A film camera's mechanism, about 2 kg, hangs inside a pressure tube from the inner face of its end cap, and one block a year makes that joint. The cap has two M5 threads, 12 mm deep, at 10 mm to each side of the tube's axis. The mechanism's backbone is a 4 mm plate parallel to the axis, its near face 20 mm off it, with two 3.4 mm holes 21 mm to each side of the middle and 6 mm below the cap. The sled's motion doubles the weight, and stray light inside the camera must not be reflected onto film.

The block turns a corner: it screws flat to the cap and offers a square side to the plate. It is sawn from flat bar, 60 × 40 × 12 mm. The 40 mm width is centred on the axis, so one side meets the plate at 20 mm.

Two 5.5 mm holes run through the 12 mm height. M5 × 20 screws then reach 8 mm into the cap and are put in from below, before the mechanism fills the space. Two M3 threads, 7 mm deep, lie at half height on the plate's side only; nothing fixes to the other side.

At 60 mm long, the block leaves 9 mm beyond the M3 threads' axes. Loads of some 40 N hardly stress it, so 6061-T6 is chosen because it saws, drills and takes a black anodised finish, which keeps reflections down.

The model, in FreeCAD:

```python
"""Head block. The origin is its middle, on the tube's axis and 6 mm below the cap's inner face; the cap lies toward +z, the plate toward -y."""

import math
import FreeCAD as App
import Part
from FreeCAD import Vector

PLATE_GAP = 40
HEAD_BLOCK, HEAD_SCREW_X, BLOCK_SCREW_X = (60, 12), 10, 21
PITCH = {2: 0.4, 3: 0.5, 4: 0.7, 5: 0.8, 6: 1, 8: 1.25, 10: 1.5, 12: 1.75, 20: 2.5}
TAP_DRILL = {2: 1.6, 3: 2.5, 4: 3.3, 5: 4.2, 6: 5, 8: 6.8, 10: 8.5, 12: 10.2}
CLEARANCE = {2: 2.4, 3: 3.4, 4: 4.5, 5: 5.5, 6: 6.6, 8: 9, 10: 11, 12: 13, 16: 17.5}
Y, Z = Vector(0, 1, 0), Vector(0, 0, 1)


def tan(degrees):
    return math.tan(math.radians(degrees))


def clear(at, along, screw, depth):
    return {"at": at, "along": along, "d": CLEARANCE[screw], "depth": depth}


def blind_tapped(at, along, screw, depth):
    return {"at": at, "along": along, "d": TAP_DRILL[screw], "depth": depth + 3 * PITCH[screw],
            "blind": True, "thread": screw, "thread_l": depth}


def drill(part, holes):
    """Cuts the holes from the part that is being built; a blind one ends in the drill's point."""
    for hole in holes:
        at, along, d, depth = hole["at"], hole["along"], hole["d"], hole["depth"]
        part = part.cut(Part.makeCylinder(d / 2, depth, at, along))
        if hole.get("thread"):
            part = part.cut(Part.makeCylinder(hole["thread"] / 2, hole["thread_l"], at, along))
        if hole.get("blind"):
            part = part.cut(Part.makeCone(d / 2, 0, d / 2 * tan(31), at + along * depth, along))
    return part


def chassis_block(length, height, screw_x, holes=(), sides=(-1, 1)):
    """A block PLATE_GAP wide, with two M3 threads in each of the given sides (-1 is the side at -y)."""
    block = Part.makeBox(length, PLATE_GAP, height, Vector(-length / 2, -PLATE_GAP / 2, -height / 2))
    return drill(block, [blind_tapped(Vector(k * screw_x, side * PLATE_GAP / 2, 0), Y * -side, 3, 7)
                         for k in (-1, 1) for side in sides] + list(holes))


result = chassis_block(*HEAD_BLOCK, BLOCK_SCREW_X,
                       [clear(Vector(k * HEAD_SCREW_X, 0, HEAD_BLOCK[1] / 2), Z * -1, 5, HEAD_BLOCK[1]) for k in (-1, 1)], (-1,))
Part.show(result)
```
